- Closes the underside of a welding tractor's chassis against grinding dust and spatter.
- Coordinates in mm from the chassis' left end, front face and the work plate.
- Chassis: 230 × 126, underside at z 6.5, with M3 threads at (12, 38.25), (115, 38.25), (218, 38.25), (12, 100.5), (218, 100.5) and (115, 122).
- Two magnet poles, together 68 × 30 about (115, 101.5), reach down through it to z 3. Their flux must go into the plate and nowhere else.
- Wheels, 50 across, turn at x 39.5 and 190.5, over y 1.5 to 17.5 and 108.5 to 124.5.
- Motor above, down to z 7.
- Nothing may hang lower than the poles.
- No load but its own weight; removed for service.
- 300 a year.

The space decides the thickness. The motor hangs 0.5 mm above the chassis' underside and the poles end 3.5 mm below it, so the cover is a flat 1 mm sheet. Its lower face is at 5.5 mm, and low button heads still stay above the poles.

Steel would bridge the two poles and rob the plate of flux. Aluminium 5052 does not, and weighs a third of stainless steel. One laser cut makes the whole part, with no bends and no tool.

The outline is a cross. The wide bar, from y 20 to 105, passes between the wheels with 2.5 mm to the front pair and 3.5 mm to the rear pair. The middle runs from y 2 to 126 between the wheel wells. The window leaves 0.3 mm round the poles: enough to drop the cover over them, little enough to keep spatter and coarse grit out. Dust finer than that still gets through, so here the cover alone misses the brief: once it is screwed on, a bead of silicone sealant must close the gap from below. The poles stand 2.5 mm proud of the cover, so a bead up to 2 mm high stays above their ends. It is cut to take the cover off for service, and laid afresh afterwards. Six 3.4 mm holes meet the M3 threads.

The part in FreeCAD (millimetres):

```python
"""Bottom cover. X and y are the chassis' own; z 0 is the cover's lower face, 5.5 above the work plate."""

import FreeCAD as App
import Part
from FreeCAD import Vector

CLEARANCE = {3: 3.4, 4: 4.5, 5: 5.5, 6: 6.6, 8: 9}
BASE_L = 230
BASE_W = 126
WALL = 10
MID_X = BASE_L / 2
FRONT_WALL, MOTOR_BAY, REAR_WALL = 32.5, (44, 96), 105  # faces of the two bearing walls
WELL_L = 58
MAGNET_WALL = 8
MAGNET_Y = 101.5
SHOE_L = 30
SHOE_OUT = 34
COVER_T, COVER_INSET, COVER_FRONT = 1, 2, 20
COVER_ROWS = ((FRONT_WALL + MOTOR_BAY[0]) / 2, (MOTOR_BAY[1] + REAR_WALL) / 2)
COVER_SCREWS = [*[(x, y) for x in (12, BASE_L - 12) for y in COVER_ROWS], (MID_X, COVER_ROWS[0]), (MID_X, BASE_W - MAGNET_WALL / 2)]
COVER_GAP = 0.3  # round the pole shoes


def rect(x0, x1, y0, y1, r):
    box = Part.makeBox(x1 - x0, y1 - y0, COVER_T, Vector(x0, y0, 0))
    corners = [e for e in box.Edges if e.BoundBox.ZLength > COVER_T / 2]
    return box.makeFillet(r, corners)


def circle(d, at):
    return Part.makeCylinder(d / 2, COVER_T, Vector(*at, 0))


cover = rect(COVER_INSET, BASE_L - COVER_INSET, COVER_FRONT, REAR_WALL, 3)
cover = cover.fuse(rect(WALL + WELL_L, BASE_L - WALL - WELL_L, COVER_INSET, BASE_W, 3)).removeSplitter()

shoe_x = SHOE_OUT + COVER_GAP
shoe_y = SHOE_L / 2 + COVER_GAP
cover = cover.cut(rect(MID_X - shoe_x, MID_X + shoe_x, MAGNET_Y - shoe_y, MAGNET_Y + shoe_y, 0.5))
for at in COVER_SCREWS:
    cover = cover.cut(circle(CLEARANCE[3], at))

result = cover
Part.show(result)
```
